Two side walls join the hinges of a grapple's body. This is the front one. Datum: the body's middle, and heights above the ground when the grapple stands open.

- Hinge bosses, 75 mm round, at (±198, 368).
- Floor plate, top at 330, reaching ±175.
- Blocks with the rotator's screws, 38 wide and 30 high, at x ±125, tops at 550. The rotator must bear on these alone.
- End walls, 6 thick, on slopes from (±150, 550) outward and down at 16.5° to the vertical. They start 1 mm down the slope, and their 20.4 mm slots are centred 46 and 106 down it.
- A cover on M8 bolts at x ±60, heights 403 and 527. It hides anything within ±90 and 380 to 545.

Only the cover comes off. Fitters reach the hoses through this wall. The hinges are pushed apart by 91 kN, shared with the rear wall, 150,000 times. Make 250 a year.

This wall is a tie between two hinges with a hand hole in it. It is laser-cut from 10 mm S355.

The opening is 170 x 94 mm with R25 corners and lies well above the hinge line, from 418 to 512. The strip below it is 88 mm high and sits almost level with the hinges, so it is mainly pulled. Less an M8 hole it has 80 x 10 = 800 mm², and half of 91 kN gives 57 MPa. The welds at the bosses see more, and decide the life.

Round cut-outs fit the bosses with 0.2 mm of gap, and rectangular ones take the screw blocks, so the outline locates both for welding. Two tabs on each slope enter the end walls' slots.

The top edge stops about 1 mm under the blocks' tops, so the rotator cannot rest on the wall. The cover's M8 holes are tapped through the plate.

CAD program (FreeCAD, mm):

```python
"""Body front wall, drawn flat: x runs across from the body's middle, y is the height above the ground, and z = 0 is halfway through the plate, with the outer face at +z."""

import FreeCAD as App
import Part
from FreeCAD import Vector
from math import cos, radians, sin, tan


def polar(radius, angle, centre=(0, 0)):
    return centre[0] + radius * cos(radians(angle)), centre[1] + radius * sin(radians(angle))


HINGE_X, HINGE_Z = 198, 368
WELD_GAP = 0.2  # a side, where one plate lies in the cut-out of another; the beads are left off
WALL_T = 10
BODY_BOTTOM, BODY_TOP, BODY_TOP_X, BODY_SLOPE = 330, 550, 150, 16.5
FLOOR_X = 175
END_T = 6
END_DROP = 1
TAB_L, TABS = 20, (45, 105)  # down the slope from the wall's top corner, which is itself END_DROP down it
BOSS_D = 75
BLOCK_W = 38
BLOCK_H = 30
CORNER_X = 125
OPENING_W, OPENING_Z, OPENING_H, OPENING_R = 170, 465, 94, 25
COVER_SCREWS = [(x, z) for x in (-60, 60) for z in (403, 527)]


def through(points, thickness, thread):
    """Tapped holes through a plate that lies about z = 0."""
    return [Part.makeCylinder(thread / 2, thickness + 2, Vector(x, y, -thickness / 2 - 1)) for x, y in points]


FRONT_WALL_HOLES = through(COVER_SCREWS, WALL_T, 8)


def body_wall(opening, holes):
    """It ends just under the screw blocks' tops, so that the rotator is clamped on these alone."""
    foot, top = BODY_TOP_X + (BODY_TOP - HINGE_Z) * tan(radians(BODY_SLOPE)), polar(END_DROP, BODY_SLOPE - 90, (BODY_TOP_X, BODY_TOP))
    outline = [(0, BODY_BOTTOM), (FLOOR_X, BODY_BOTTOM), (FLOOR_X, HINGE_Z), (foot, HINGE_Z), top, (0, top[1])]
    points = [Vector(x, y, -WALL_T / 2) for x, y in outline]
    half = Part.Face(Part.makePolygon(points + points[:1])).extrude(Vector(0, 0, WALL_T))

    tabs = []
    for s in TABS:
        x, y = polar(s, BODY_SLOPE - 90, top)
        tab = Part.makeBox(2 * END_T, TAB_L, WALL_T, Vector(-END_T, -TAB_L / 2, -WALL_T / 2))
        tab.rotate(Vector(0, 0, 0), Vector(0, 0, 1), BODY_SLOPE)
        tabs.append(tab.translated(Vector(x, y, 0)))
    half = half.multiFuse(tabs).removeSplitter()

    boss = Part.makeCylinder(BOSS_D / 2 + WELD_GAP, WALL_T + 2, Vector(HINGE_X, HINGE_Z, -WALL_T / 2 - 1))
    block_w = BLOCK_W + 2 * WELD_GAP
    block = Part.makeBox(block_w, 2 * BLOCK_H, WALL_T + 2, Vector(CORNER_X - block_w / 2, BODY_TOP - BLOCK_H, -WALL_T / 2 - 1))
    half = half.cut(boss).cut(block)

    wall = half.fuse(half.mirror(Vector(0, 0, 0), Vector(1, 0, 0))).removeSplitter()
    return wall.cut([opening] + holes).removeSplitter()


opening = Part.makeBox(OPENING_W, OPENING_H, WALL_T + 2, Vector(-OPENING_W / 2, OPENING_Z - OPENING_H / 2, -WALL_T / 2 - 1))
opening = opening.makeFillet(OPENING_R, [e for e in opening.Edges if e.BoundBox.ZLength > WALL_T])

result = body_wall(opening, FRONT_WALL_HOLES)
Part.show(result)
```
